- Yearly quantity: 300, one per robot.
- Purpose: hold a depth camera on the front of an indoor robot and cover it.
- Camera: 62 × 19 × 9 mm, with three 9 mm lenses in a row, 18 mm apart and 1.5 mm proud. Its front must sit 228 mm ahead of the robot's axis, 552 mm above the floor, looking 11° upward.
- Carrier: a plastic panel curved about the robot's axis, with a radius of about 213 at height 520 and 216 at height 620. A 30 mm hole at height 548 passes the 3.5 mm cable.
- Nothing may hide the lenses or catch clothing.
- Load: the 25 g camera and a passing knock. Disinfectant mist settles on it.

The camera's 11° tilt sets the face: a plane that leans back 11° and, 105 mm up, runs out almost flush with the panel. At its lower end it stands about 23 mm proud, which gives the camera its depth. The width of 76 mm leaves 5 mm beside the camera inside the 2 mm walls.

A slot of 52 × 14 mm clears all three lenses, while the camera's body bears on the wall around it and is glued there. The rear edge is cut to the panel's own surface, with 0.2 mm for glue, so it closes all along. Outer edges are rounded to 4 mm and corners to 18 mm.

That curved rear edge and the thin shell suit sintered PA12: no tool, and no supports to remove from inside. Paint covers the grain.

CAD program (FreeCAD, mm):

```python
"""Camera hood."""

import math
import FreeCAD as App
import Part
from FreeCAD import Vector

WALL = 3  # of the panel, which is vacuum-formed ABS
GLUE = 0.1
BODY_R = 205
PANEL_FACE = 68
PANEL = [(450, 3), (635, 8), (815, 21), (1000, 42)]  # height, and how far the panel's back stands off the robot's round body, whose radius is BODY_R
HOOD_Z, HOOD_H, HOOD_W, HOOD_OUT = 520, 105, 76, 236
CAMERA_Z = 548


def outward(r, z):
    """With z pointing outward at the front, and y up."""
    turn = App.Rotation(Vector(0, -1, 0), Vector(0, 0, 1), Vector(-1, 0, 0), "XYZ")
    return App.Placement(Vector(-r, 0, z), turn)


def chord(r, y):
    return math.sqrt(r * r - y * y)


def nose(out, wall, z):
    """Level section of the front panel between its brows, where its back stands so far off the robot's round body; with a wall, of its face."""
    r = BODY_R + out + wall
    brow = Vector(-chord(r, PANEL_FACE), PANEL_FACE, z)
    other = Vector(brow.x, -PANEL_FACE, z)
    back = [Vector(-150, -PANEL_FACE, z), Vector(-150, PANEL_FACE, z)]
    return Part.Wire([
        Part.Arc(brow, Vector(-r, 0, z), other).toShape(),
        Part.LineSegment(other, back[0]).toShape(),
        Part.LineSegment(back[0], back[1]).toShape(),
        Part.LineSegment(back[1], brow).toShape(),
    ])


def panel_body(wall):
    return Part.makeLoft([nose(out, wall, z) for z, out in PANEL], True, False, False, 8)


HOOD_LEAN, HOOD_WALL = 11, 2
HOOD_FACE = outward(HOOD_OUT, HOOD_Z) * App.Placement(Vector(), App.Rotation(Vector(1, 0, 0), -HOOD_LEAN))
CAMERA_SEAT = Vector(0, CAMERA_Z - HOOD_Z + 5, -HOOD_WALL)  # on HOOD_FACE


def hood_block(wall):
    """Rounded block behind HOOD_FACE, inset by the wall."""
    body = Part.makeBox(HOOD_W - 2 * wall, HOOD_H - 2 * wall, 40, Vector(-HOOD_W / 2 + wall, wall, -wall - 40))
    corners = [e for e in body.Edges if abs(e.CenterOfMass.z - (-wall - 20)) < 1e-4]
    body = body.makeFillet(18 - wall, corners)
    rim = [e for e in body.Edges if abs(e.CenterOfMass.z + wall) < 1e-4]
    return body.makeFillet(4 - wall, rim)


def slot(length, width, height, centre):
    """Upright slot along x, standing on its centre."""
    half = (length - width) / 2
    body = Part.makeBox(2 * half, width, height, centre + Vector(-half, -width / 2, 0))
    ends = [Part.makeCylinder(width / 2, height, centre + Vector(x, 0, 0)) for x in (-half, half)]
    return body.multiFuse(ends).removeSplitter()


hood = hood_block(0).cut(hood_block(HOOD_WALL))
hood = hood.cut(slot(52, 14, HOOD_WALL, CAMERA_SEAT))
hood = hood.transformed(HOOD_FACE.toMatrix())
hood = hood.cut(panel_body(WALL + 2 * GLUE))

result = hood
Part.show(result)
```
